Inside a hen house, two bedding trays slide on the floor and pull out to opposite sides. We need the guide along their front edge, one per coop, 5,000 a year.

Datum: the floor's top surface and the trays' centre line. Each tray has a flat rim 10 mm wide. Its outer edge is 340 mm from the centre line and its top 50 mm above the floor. The floor, of rigid PVC, ends 370.5 mm from the centre line, the last 6 mm being a lower tongue, and is 668 mm long in the direction of sliding. The wall's face is 374 mm from the centre line. Each tray's front grips the rim from 45.5 to 52.5 mm above the floor; with the tray shut, this grip comes within 331.5 mm of the middle of the floor's length.

A tray full of bedding, drawn until 80 mm is left inside, tips about the floor's edge and lifts its inner end with about 25 N on this side. It mustn't drop. Bedding should not collect between the guide and the wall, and hens will stand on top. The house is hosed out.

Tipping has to be stopped from above, so the guide is a box with a lip over the tray's rim. The lip's underside is 51 mm above the floor, 1 mm over the rim, and a drawn tray can tilt only slightly before it is caught. The lip reaches 10 mm from the box and covers 8 mm of the rim. A tilted tray bears on it only at the inner end. With 25 N at the lip's edge, carried by about 20 mm of its length, the 2 mm lip sees about 19 MPa, under half of the 45 MPa or so at which rigid PVC yields.

The box's side stands 2 mm clear of the rim and guides it. From there the box is 28.5 mm wide, out to the floor's edge, so it covers the strip where bedding would gather. A 3.5 mm slot is left at the wall: most shavings are too big for it, but dust can still settle there and needs the hose.

One extrusion in rigid PVC gives the lip and the box together, with 2 mm walls, and it cements to the floor. Sawn to 662 mm and cemented midway along the floor, it guides both trays and ends 0.5 mm short of the grips on their rims. At the floor's full length it would keep the trays from shutting.

The part in FreeCAD (millimetres):

```python
"""Front runner.

Z is up from the floor's top. Y runs toward the wall from the box's side,
which is 342 mm from the trays' centre line. X is the direction of sliding.
"""

import FreeCAD as App
import Part
from FreeCAD import Vector

PEN_L, HOUSE_L = 780, 790  # lengths
REAR, MID = PEN_L + HOUSE_L, PEN_L + HOUSE_L / 2
POST_FACE = 62
POST_SHORT = 45
BOARD = 94
TONGUE_H = 6
FLOOR_BOARDS = 8
FLOOR_L = FLOOR_BOARDS * BOARD + TONGUE_H
DRAWER_W = 680
TRAY_H = 50
TRAY_RIM = 10
DRAWER_Y = (PEN_L + POST_SHORT + REAR - POST_FACE) / 2
RUNNER_L, RUNNER_PLAY, KICKER_PLAY = 662, 2, 1
RUNNER_AT = DRAWER_W / 2 + RUNNER_PLAY

width = DRAWER_Y - RUNNER_AT - (MID - FLOOR_L / 2)

under = TRAY_H + KICKER_PLAY
x = -RUNNER_L / 2
outline = Part.makePolygon([
    Vector(x, 0, 0),
    Vector(x, width, 0),
    Vector(x, width, under + 2),
    Vector(x, -TRAY_RIM, under + 2),
    Vector(x, -TRAY_RIM, under),
    Vector(x, 0, under),
    Vector(x, 0, 0),
])
piece = Part.Face(outline).extrude(Vector(RUNNER_L, 0, 0))
hollow = Part.makeBox(RUNNER_L, width - 4, under - 2, Vector(x, 2, 2))

result = piece.cut(hollow)
Part.show(result)
```
